Chips from a circuit board drilling head arrive through a hanging suction hose. This part takes them on to the machine's common outlet.

Datum: the centre of its lower, open end.
- Hose: a rubber cuff, 18.6 mm bore and 24 mm long, stretched over the end from below. Only the hose's weight pulls on it.
- Support: a 50 x 50 mm steel tube across the machine, underside 35 mm up, with a 20.1 mm upright hole through it on the datum's axis.
- Outlet: an upright steel tube, 50 mm outside and 40 mm bore, axis 282.5 mm to the side. Its 20.1 mm side hole is centred 150 mm up.
- Another pipe passes level above, its underside 170 mm up.
- Air: 25 m³/h with glass and copper chips, which must stay airborne, so keep it above 20 m/s and avoid ledges and sharp turns.
- 120 a year.

Chips settle wherever air slows or meets a step, so this is one length of tube with a single bend and no joint inside. It is 20 mm S235 tube with a 1.5 mm wall. The 17 mm bore gives 25 / 3,600 / 0.000227 = 31 m/s, well over the 20 needed.

It rises 150 mm and then runs 262.5 mm level, to end at the outlet's bore without standing into the airflow. The bend has a 40 mm centreline radius, twice the diameter: gentle for the chips and easy to bend. It starts 110 mm up, 25 mm above the support tube, so the straight leg threads through the support's hole. The level leg passes 10 mm under the other pipe.

Below the support 35 mm stay free, enough for the 24 mm cuff. Steel lets it be welded to support and outlet, and the whole is powder coated afterwards.

The model, in CadQuery:

```python
"""Hose stub."""

import cadquery as cq

STUB_D, STUB_WALL, STUB_LOW, PIPE_ZS = 20, 1.5, 1795, (1975, 1945)
OUTLET_BORE = 40
HEAD_PITCH, HEADS = 565, 4
HEAD_XS = [HEAD_PITCH * (k - (HEADS - 1) / 2) for k in range(HEADS)]
ELBOW_R = 40


def pipe_legs(k):
    """Rise and run of an outer or an inner head's chip pipe."""
    return PIPE_ZS[k] - STUB_LOW, -HEAD_XS[k] - OUTLET_BORE / 2


def chip_pipe(rise, run):
    path = (
        cq.Workplane("XZ")
        .moveTo(0, 0)
        .lineTo(0, rise - ELBOW_R)
        .tangentArcPoint((ELBOW_R, rise), relative=False)
        .lineTo(run, rise)
    )
    return (
        cq.Workplane("XY")
        .circle(STUB_D / 2)
        .circle(STUB_D / 2 - STUB_WALL)
        .sweep(path)
    )


result = chip_pipe(*pipe_legs(1))
```
